A vertical countershaft carries the drive for a revolving table up through a 12 mm carriage plate. Design the housing for its two bearings.

Heights are from the plate's underside, up positive. The plate has a 36 mm bore and four M5 threads on a 48 mm circle, open from below. The bearings are flanged, 15 x 28 x 7 mm with a 30.5 x 1.5 mm flange. Their flanges must rest on the housing's ends, at -12 and +42, with the bearings pointing inward. Below, a gear's 23 mm hub comes up to the lower bearing, and its teeth start 23 mm under the plate. Above, a pinion's hub does the same.

At peak torque the pinion is pushed sideways with 800 N at +57.5 and the lower gear with 500 N at -31. The shaft's position sets two gear meshes. It runs in high vacuum at up to 60 rpm. We make two a year.

Both bearings share one 28 mm bore, turned and finished right through in a single setting, so they can't be out of line. The flanges make that possible: they stop on the end faces, and the bore needs no shoulder. I use 303 bar, which turns well and goes into vacuum bare.

Outside, a 36 mm spigot locates in the plate, turned 0.04 mm under. A 60 mm flange, 8 mm thick, seats against the underside with four M5 screws from below. A 4 mm collar continues under the flange to reach -12.

The wall is 4 mm, which is what remains between bearing and plate bore. It is enough. The upper bearing sees at most about 1.3 kN, 28 mm above the plate's top face, or 36 N m. Over a section modulus of 2,900 mm³ that is 12 MPa.

The model, in CadQuery:

```python
"""Countershaft housing."""

import cadquery as cq

CARRIAGE_Z = 692
MAIN_FLANGE_T = 8
COUNTER_FLANGE_D = 60
COUNTER_D = 36
COUNTER_PCD = 48
COUNTER_Z = 680
COUNTER_TOP = 734
F6902 = (15, 28, 7, 30.5, 1.5)
CLEAR = {2: 2.4, 3: 3.4, 4: 4.5, 5: 5.5, 6: 6.6, 8: 9, 12: 13}
SPIGOT = 0.04
EDGE = 0.3

bore, low, top, spigot = F6902[1], COUNTER_Z - CARRIAGE_Z, COUNTER_TOP - CARRIAGE_Z, COUNTER_D - SPIGOT

flange = cq.Workplane("XY").circle(COUNTER_FLANGE_D / 2).extrude(-MAIN_FLANGE_T).edges("%CIRCLE").chamfer(EDGE)
lower = cq.Workplane("XY", origin=(0, 0, low)).circle(COUNTER_D / 2).extrude(-MAIN_FLANGE_T - low)
upper = cq.Workplane("XY").circle(spigot / 2).extrude(top)

housing = (
    flange.union(lower)
    .union(upper)
    .faces(">Z")
    .workplane(origin=(0, 0, top))
    .hole(bore)
    .polarArray(COUNTER_PCD / 2, 45, 360, 4)
    .hole(CLEAR[5])
    .faces("<Z or >Z")
    .edges()
    .chamfer(EDGE)
)

result = housing
```
